- Closes the rear of a launcher's barrel, holds it in a recoiling beam and houses the cartridge.
- Datum: the beam's front face, on the bore's axis; z runs astern.
- Barrel: steel tube, 194 mm outside and 180 inside, ending at z = −30. It is joined here for good.
- Beam: two 25 mm plates with 102 mm bores, the rear face at z = 220. The barrel must come out of the beam singly.
- Cartridge: 49.6 mm in diameter, from z = −55 to a shoulder at z = 385; it goes in from behind.
- Screw cap: M90 × 4 inside thread, from z = 340 to 385.
- Neighbouring barrels: 210 mm away.
- Recoil: 150 kN astern at the peak.
- 40 per vehicle, 1,200 a year.

Every feature is round about one axis, so I turn it from S355 bar, which also welds well to the tube.

The recoil pushes astern, so a 194 mm flange bears on the beam's front face. On 21,400 mm² the 150 kN makes only 7 MPa, and the nut behind merely holds the breech in place.

Ahead of the flange a 179.8 mm spigot, 25 long, centres the tube and backs the weld's root. A 6 mm chamfer on the flange makes the vee for the 7 mm wall.

The shank is 101.85 mm in the 102 bores. Behind the beam follow an M100 × 2 thread for a lock nut, a 92 mm neck and the cap's M90 × 4. The threads get smaller toward the rear and stay under the shank's diameter, so the nut passes over the rear thread and the breech draws out forward.

A 50 mm bore takes the cartridge. At the thinnest neck, 84 mm across, 17 mm of wall is left.

CAD program (FreeCAD, mm):

```python
"""Breech. Closes a barrel and holds it in the row's beam, whose front face is z = 0."""

import FreeCAD as App
import Part
from FreeCAD import Vector

BARREL_D = 194
BARREL_WALL = 7
BEAM = 220
BREECH_FLANGE = 30
BREECH_D = 102
BREECH_END = 385
CAP_Z = (340, 460)
BORE = BARREL_D - 2 * BARREL_WALL
BREECH_FACE = -BREECH_FLANGE - 25


def turned(outline):
    """Revolves a closed half outline of points (radius, z) about z."""
    points = [Vector(r, 0, z) for r, z in outline]
    half = Part.Face(Part.makePolygon(points + points[:1]))
    return half.revolve(Vector(0, 0, 0), Vector(0, 0, 1), 360)


spigot_r = (BORE - 0.2) / 2
barrel_r = BARREL_D / 2
breech_r = (BREECH_D - 0.15) / 2
vee = BARREL_WALL - 1  # the vee of the barrel's seam; the spigot centres the tube and backs the root

result = turned([
    (25, BREECH_FACE),
    (spigot_r - 1, BREECH_FACE),
    (spigot_r, BREECH_FACE + 1),
    (spigot_r, -BREECH_FLANGE),
    (barrel_r - vee, -BREECH_FLANGE),
    (barrel_r, -BREECH_FLANGE + vee),
    (barrel_r, 0),
    (breech_r, 0),
    (breech_r, BEAM - 5),
    (48.5, BEAM - 5),
    (48.5, BEAM),
    (50, BEAM),
    (50, BEAM + 24),
    (46, BEAM + 24),
    (46, CAP_Z[0] - 9),
    (42, CAP_Z[0] - 9),
    (42, CAP_Z[0]),
    (45, CAP_Z[0]),
    (45, BREECH_END - 1),
    (44, BREECH_END),
    (26, BREECH_END),
    (25, BREECH_END - 1),
])
Part.show(result)
```
